An 18 kg battery, 180 × 400 mm underneath, rides in a tracked vehicle and is strapped down into a steel tray. Please design what lies between the two, so that the battery neither rattles nor chafes.

The tray is 176 mm wide, open along both sides, and 401 mm long between its upturned ends. Its floor has an opening of 100 × 320 mm in the middle. Two more holes, 22 mm across, lie 70 mm either side of the centreline and 164 mm from the middle toward one end. Through them stand bolt heads, 13 mm across, which rise 4.1 mm above the tray's floor and must not touch the battery. The steel straps, bolted home, can bring the battery's underside no lower than 4.2 mm above that floor.

Shocks reach three times the battery's weight. Water may get in during service. 1,000 a year.

The bolt heads set the thickness. A 5 mm pad holds the battery 0.9 mm above them before the straps are tightened, so the squeeze has to stay below that. The straps can lower it by 0.8 mm at most, which leaves 0.1 mm. Solid rubber yields less than this, and the straps' feet bend to take up the rest.

The material is EPDM rubber, which grips the case and stands water and ageing. It is die-cut from sheet, as the pad is flat with plain holes.

The outline is 176 × 396 mm, so it drops into the tray with a little room at the ends. The middle is cut out, 100 × 320 mm, to match the tray: rubber over that opening would carry nothing. A frame of about 37,000 mm² remains. Under a threefold shock it bears 530 N, only 0.014 MPa, so shocks hardly press it further toward the bolt heads. The smaller bearing area also lets the straps squeeze it more easily. Two 22 mm holes clear the heads.

The part in FreeCAD (millimetres):

```python
"""Battery pad."""

import FreeCAD as App
import Part
from FreeCAD import Vector

WHEEL_PITCH = 198
BOGIE_Y = [15 + k * 2 * WHEEL_PITCH for k in (-1, 0, 1)]
CROSS_Y = (BOGIE_Y[0], BOGIE_Y[2])
ARM_BOLT = 70
BATTERY = (180, 400, 165)
BATTERY_Y = -545
PAD = 5


def centred(width, height, r):
    box = Part.makeBox(width, height, PAD, Vector(-width / 2, -height / 2, 0))
    upright = [e for e in box.Edges if e.BoundBox.ZLength > PAD / 2]
    return box.makeFillet(r, upright)


TRAY_HOLES = [(k * ARM_BOLT, CROSS_Y[0] - BATTERY_Y) for k in (-1, 1)]

pad = centred(BATTERY[0] - 4, BATTERY[1] - 4, 4)
for x, y in TRAY_HOLES:
    pad = pad.cut(Part.makeCylinder(22 / 2, PAD, Vector(x, y, 0)))
pad = pad.cut(centred(100, 320, 15))

result = pad
Part.show(result)
```
